- Removable upper nose of a survey drone. It comes off at every battery change and completes the fuselage's outer shape.
- Datum: x aft from the nose, y to starboard, z up from the floor.
- Outer skin, half width / top: 23/170 at x 15, 48/191 at x 60, 65/207 at x 140, 72/213 at x 250.
- Below: the belly's edge at z 113. Its lip stands 1.2 mm under the outer skin, up to z 119.5, with a solid boss on each side at x 128, z 119.
- Behind: the centre shell's edge at x 252. On each side that edge bulges forward round the wing root, on a 25 mm radius about x 252, z 172. From z 120.5 up, the shell's lip reaches forward under the hatch to x 245.5, 1.2 mm under the outer skin.
- Inside: battery to z 176, its plug to z 189; behind the battery a plywood bulkhead at x 147 to 150, its rim 2.4 mm under the outer skin. The electronics need air.
- Loads: 380 Pa of air pressure, and daily handling by customers.
- −20 to +35 °C; 120 a year.

The hatch is a large, doubly curved lid that is handled daily and made 120 times a year, too few for a mould of this size. I sinter it in PA12 with a 1.0 mm wall, which leaves 0.2 mm over the belly's lip.

So thin a shell, open below and behind, would spread when gripped. Two hoops, 2.5 mm wide and standing 1.7 mm in from the wall, stiffen it at x 116 and 225. They end above the lip, so the hatch slides on from the front.

The rear edge is cut back on a 25.2 mm radius at each side to follow the centre shell's bulge. One 3.4 mm hole per side, at the belly's bosses, takes an M3 screw, so two screws open the way to the battery. Two slots across the top, 20 and 12 mm long and 1.5 mm wide, let air through. A shallow groove marks the skin over the rear hoop.

The model, in CadQuery:

```python
"""Nose hatch."""

from math import acos, cos, hypot, pi, sin
import cadquery as cq

AFT, OUT = cq.Vector(1, 0, 0), cq.Vector(0, 1, 0)
FAR = 1200
PLAY = 0.2
M3_CLEAR = 3.4
HULL_ROWS = [(0, 0, 150, 150, 2.2), (15, 23, 126, 170, 2.3), (60, 48, 90, 191, 2.5), (140, 65, 71, 207, 2.7),
             (250, 72, 68, 213, 2.8), (400, 71, 73, 213, 2.8), (607, 63, 81, 203, 2.8), (760, 49, 105, 189, 2.7),
             (860, 37, 121, 177, 2.6), (914, 26, 130, 167, 2.4), (940, 0, 149, 149, 2.2)]
HULL_L = HULL_ROWS[-1][0]
WALL, LAP = 1.0, 6.5
SEAM_Z = 113
NOSE_SEAM = 252
LIP_TOP = SEAM_Z + LAP
CHEEK_Z, CHEEK_R = 172, 25  # the nose seam swings round the wing's shoulder
NOSE_SCREW = (128, 119)  # x, z
VENTS, VENT_W = [(144, 20), (241, 12)], 1.5  # x, length
NOSE_GROOVE = (-8, 40)
HOOPS_X, HOOP_W, HOOP_DEPTH = (116, 225), 2.5, 2.7  # ribs in the nose hatch
ROOT_Y = 89


def block(x=(-FAR, FAR), y=(-FAR, FAR), z=(-FAR, FAR)):
    return cq.Workplane("XY", origin=(x[0], y[0], z[0])).box(x[1] - x[0], y[1] - y[0], z[1] - z[0], centered=False)


def about(middle, width):
    return middle - width / 2, middle + width / 2


def oval(x, half, bottom, top, fullness):
    """A cross section at x, between an ellipse (fullness 2) and a rectangle."""
    points = []
    for k in range(24):
        across, up = sin(k * pi / 12), -cos(k * pi / 12)
        r = (abs(across) ** fullness + abs(up) ** fullness) ** (-1 / fullness)
        points.append(cq.Vector(x, half * r * across, (bottom + top) / 2 + (top - bottom) / 2 * r * up))
    edge = cq.Edge.makeSpline(points, periodic=True, parameters=list(range(len(points) + 1)))
    return cq.Wire.assembleEdges([edge])


def hull_row(x, inset=0):
    """Half width, bottom, top and fullness at x, faired through the rows and round at both ends."""
    if inset:
        row, ahead = hull_row(x), hull_row(x - 0.1)
        return [v + way * inset * hypot(1, (v - w) / 0.1) for v, w, way in zip(row, ahead, (-1, 1, -1, 0))]
    turns = [acos(1 - 2 * row[0] / HULL_L) for row in HULL_ROWS]
    turn, last = acos(1 - 2 * x / HULL_L), len(turns) - 1
    k = min(sum(row_turn <= turn for row_turn in turns), last) - 1
    step = turns[k + 1] - turns[k]
    t = (turn - turns[k]) / step

    def slope(j, i):
        a, b = max(j - 1, 0), min(j + 1, last)
        return step * (HULL_ROWS[b][i] - HULL_ROWS[a][i]) / (turns[b] - turns[a])

    return [(1 - t) ** 2 * ((1 + 2 * t) * HULL_ROWS[k][i] + t * slope(k, i))
            + t * t * ((3 - 2 * t) * HULL_ROWS[k + 1][i] + (t - 1) * slope(k + 1, i)) for i in range(1, 5)]


def hull_section(x, inset):
    return oval(x, *hull_row(x, inset))


def hull(inset=0):
    """The fuselage's outer body, or the room that lies inset under its skin."""
    end, count = (0.1 + 0.02 * inset if inset else 0.015), 26
    turns = [end + (pi - 2 * end) * k / count for k in range(count + 1)]
    return cq.Solid.makeLoft([hull_section(HULL_L * (1 - cos(t)) / 2, inset) for t in turns])


def on_hull(body, start, way):
    """The plane that touches the skin where a ray from inside leaves it: z points out, x aft."""
    start = cq.Vector(*start)
    inside = cq.Edge.makeLine(start, start + way * FAR).intersect(body)
    leaving = max(inside.Vertices(), key=lambda v: v.Center().dot(way))
    point = leaving.Center()
    normal = min(body.Faces(), key=lambda face: face.distance(leaving)).normalAt(point)
    return cq.Plane(point, AFT - normal * normal.x, normal)


body = hull()
within_hoops = hull(HOOP_DEPTH)

room = cq.Workplane(obj=hull(WALL))
for x in HOOPS_X:
    room = room.cut(block(x=about(x, HOOP_W), z=(LIP_TOP + 1, FAR)).cut(within_hoops))

part = (
    cq.Workplane(obj=body)
    .intersect(block(x=(-1, NOSE_SEAM - PLAY), z=(SEAM_Z, FAR)))
    .cut(room)
    .cut(cq.Workplane("XZ", origin=(NOSE_SEAM, 0, CHEEK_Z)).circle(CHEEK_R + PLAY).extrude(ROOT_Y, both=True))
)
for way in (OUT, -OUT):
    skin = on_hull(body, (NOSE_SCREW[0], 0, NOSE_SCREW[1]), way)
    part = part.cut(cq.Workplane(skin).workplane(offset=1).circle(M3_CLEAR / 2).extrude(-4))
for x, length in VENTS:
    part = part.cut(cq.Workplane("XY", origin=(x, 0, CHEEK_Z)).slot2D(length, VENT_W, 90).extrude(50))
part = part.cut(block(about(HOOPS_X[1], 0.8), NOSE_GROOVE, (CHEEK_Z, FAR)).cut(hull(0.4)))

result = part
```
